A rotary encoder's plastic base and metal housing are stacked loose. This piece clamps them together, anchors them to the circuit board and keeps the body from turning in the panel.

Heights are from the board face; x and y are from the shaft axis.

- Stack: 11 mm wide in x, 12 mm in y. Housing top at 6.05 mm; ledges under the base at 0.65 mm, reaching in to x = ±3.85, over y = ±5.1.
- The panel bears at 6.4 mm and has a 2 mm hole at y = −6 mm.
- The housing's collar, 8.2 mm round with a key 9.6 mm long in x and 2.6 mm wide, rises through this piece.
- Board: 1.6 mm, with slots 1.0 mm in x by 2.2 mm in y, centred at x = ±5.6. Hold by itself until soldered.
- At most 14 mm wide in x.
- A 100 N pull on the housing may pass to the board.
- Fitted from above, past a 7 mm bushing; no screws.
- Yearly need: 3,000,000.

A single stamping in 0.35 mm DC01 steel fills the height between housing and panel exactly. Tin plating lets its legs take solder.

The top plate fits round the keyed collar with 0.1 mm of clearance. Two walls run down the sides, and four tabs, each 2.0 mm wide, fold under the base's ledges. Folding needs no further piece and takes up the stack's tolerance.

Between the tabs each wall carries a 2.0 mm wide leg, tapered to 1.0 mm at its tip for entry. The leg is kinked so that, before fitting, its crest stands about 0.15 mm beyond the slot's outer edge under the board, and holds the encoder until soldering. A 100 N pull gives 50 / (2.0 × 0.35) = 71 MPa of direct tension in each leg; bending at the kinks adds to it and must be tested.

A lug, 1.7 mm wide and 0.8 mm high, enters the panel's hole. Reliefs beside it let it bend up cleanly. Inside bend radii are 0.2 mm.

The part in FreeCAD (millimetres):

```python
"""Frame."""

import FreeCAD as App
import Part
from FreeCAD import Vector
from math import cos, radians, sin, tan

body_x = 11.0
body_y = 12.0
body_h = 6.4
frame_t, frame_r, frame_play = 0.35, 0.2, 0.1
seat_z, plate_z = body_h - frame_t, body_h - frame_t / 2
side_x = body_x / 2
wall_x = side_x + frame_t / 2
wall_w, tongue_w, leg_w, leg_tip_w, leg_taper = 9.8, 4.6, 2.0, 1.0, 0.8
tongue_z, shoulder_z = 2.75, 1.0  # the raised pad over each leg is lanced and joggled, not embossed
tab_w, tab_l, tab_z = 2.0, 1.3, 0.65  # four tabs folded under the base
slot_pitch, slot_w, leg_snap = 11.2, 1.0, 0.2  # the legs snap under the outer edges of two slots in a 1.6 mm board
crest_x = (slot_pitch + slot_w - frame_t) / 2 + leg_snap
leg_path = [(wall_x, tongue_z), (6.05, 2.2), (6.05, 0.75), (5.3, -0.25), (crest_x, -1.9), (5.5, -3.1)]
plate_corner = 0.6
splay = 4  # the legs pass the housing with the walls spread by this angle
lug_w, lug_h, relief_w, relief_l = 1.7, 0.8, 0.4, 0.7  # keeps the body from turning in the panel
tie_x, tie_w, tie_l = 3.5, 1.0, 0.05  # marks where the strip's carriers are cut off
collar_d, key_w = 8.2, 2.6
key_x = 4.8  # the window stops one thickness short of the frame's bend
lug_path = [(relief_l - body_y / 2, plate_z), (-body_y / 2, plate_z), (-body_y / 2, body_h + lug_h)]

plane_xz = App.Rotation(Vector(1, 0, 0), 90)
plane_yz = App.Rotation(Vector(1, 1, 1), 120)


def block(size_x, size_y, size_z, base):
    """Box standing on the centre of its base."""
    return Part.makeBox(size_x, size_y, size_z, base - Vector(size_x / 2, size_y / 2, 0))


def upright_edges(shape):
    return [e for e in shape.Edges if abs(e.tangentAt(e.FirstParameter).z) > 0.9]


def strip(plane, path, thickness, radius, width):
    """Strip bent along a path, which is its side view on the plane."""
    points = [Vector(x, y, -width / 2) for x, y in path]
    bend_r = radius + thickness / 2

    # points of the middle line with their directions, three for each bend
    middle = [(points[0], (points[1] - points[0]).normalize())]
    for before, corner, after in zip(points, points[1:], points[2:]):
        u, v = (corner - before).normalize(), (after - corner).normalize()
        half_angle = u.getAngle(v) / 2
        reach = bend_r * tan(half_angle)
        crest = corner + (v - u).normalize() * (bend_r / cos(half_angle) - bend_r)
        middle += [(corner - u * reach, u), (crest, (u + v).normalize()), (corner + v * reach, v)]
    middle.append((points[-1], (points[-1] - points[-2]).normalize()))

    left, right = [
        [p + Vector(-d.y, d.x, 0) * offset for p, d in middle]
        for offset in (thickness / 2, -thickness / 2)
    ]
    outline = []
    for side, across in ((left, right[-1]), (right[::-1], left[0])):
        last = side[0]
        for start, mid, end in zip(side[1::3], side[2::3], side[3::3]):
            outline += [Part.LineSegment(last, start), Part.Arc(start, mid, end)]
            last = end
        outline += [Part.LineSegment(last, side[-1]), Part.LineSegment(side[-1], across)]
    wire = Part.Wire([curve.toShape() for curve in outline])
    solid = Part.Face(wire).extrude(Vector(0, 0, width))
    solid.Placement = App.Placement(Vector(0, 0, 0), plane)
    return solid


def top_plate():
    """The frame's top plate between its two bends."""
    half_x, half_y = side_x - frame_r, body_y / 2
    plate = block(2 * half_x, body_y, frame_t, Vector(0, 0, seat_z))
    plate = plate.makeChamfer(plate_corner, upright_edges(plate))
    ties = [
        block(tie_w, 2 * tie_l, frame_t, Vector(x, y, seat_z))
        for x in (-tie_x, tie_x)
        for y in (-half_y, half_y)
    ]
    relief = block(lug_w + 2 * relief_w, 2 * relief_l, frame_t, Vector(0, -half_y, seat_z))
    return plate.multiFuse(ties).cut(relief)


def collar_window(play=0):
    key = block(2 * (key_x + play), key_w + 2 * play, frame_t, Vector(0, 0, seat_z))
    key = key.makeFillet(frame_r, upright_edges(key))
    return Part.makeCylinder(collar_d / 2 + play, frame_t, Vector(0, 0, seat_z)).fuse(key)


def frame_paths(folded=True):
    """Wall with tab, and wall with leg. Until the frame is clinched its walls are spread and its tabs straight."""
    fold_z, corner_gain = tab_z - frame_t / 2, (2 - radians(90)) * (frame_r + frame_t / 2)
    tab = [(wall_x, fold_z), (wall_x - tab_l, fold_z)] if folded else [(wall_x, fold_z - tab_l + corner_gain)]
    spread = 0 if folded else radians(splay)

    def spread_point(x, z):
        dx, dz = x - wall_x, z - plate_z
        return (wall_x + dx * cos(spread) - dz * sin(spread), plate_z + dx * sin(spread) + dz * cos(spread))

    return [[(key_x, plate_z), (wall_x, plate_z), *(spread_point(*p) for p in path)] for path in (tab, leg_path)]


def wall_outline():
    """Tongue and leg, seen from the side of the body."""
    end_z = leg_path[-1][1] - frame_t / 2
    half = [(tongue_w / 2, body_h), (tongue_w / 2, shoulder_z), (leg_w / 2, shoulder_z), (leg_w / 2, end_z + leg_taper), (leg_tip_w / 2, end_z)]
    points = [Vector(0, y, z) for y, z in [*half[::-1], *[(-y, z) for y, z in half]]]
    return Part.Face(Part.makePolygon(points + points[:1]))


folded = True

tab_path, bent_leg_path = frame_paths(folded)
wall = strip(plane_xz, tab_path, frame_t, frame_r, wall_w)
for top_z, gap_w in ((tongue_z + frame_t, tongue_w), (shoulder_z + frame_t, wall_w - 2 * tab_w)):
    wall = wall.cut(block(body_x, gap_w, body_h, Vector(wall_x, 0, top_z - body_h)))

leg = strip(plane_xz, bent_leg_path, frame_t, frame_r, tongue_w).common(wall_outline().extrude(Vector(body_x, 0, 0)))

side = wall.fuse(leg).removeSplitter()
frame = (
    side.multiFuse([side.mirror(Vector(0, 0, 0), Vector(1, 0, 0)), top_plate()])
    .cut(collar_window(frame_play))
    .fuse(strip(plane_yz, lug_path, frame_t, frame_r, lug_w))
    .removeSplitter()
)

result = frame
Part.show(result)
```
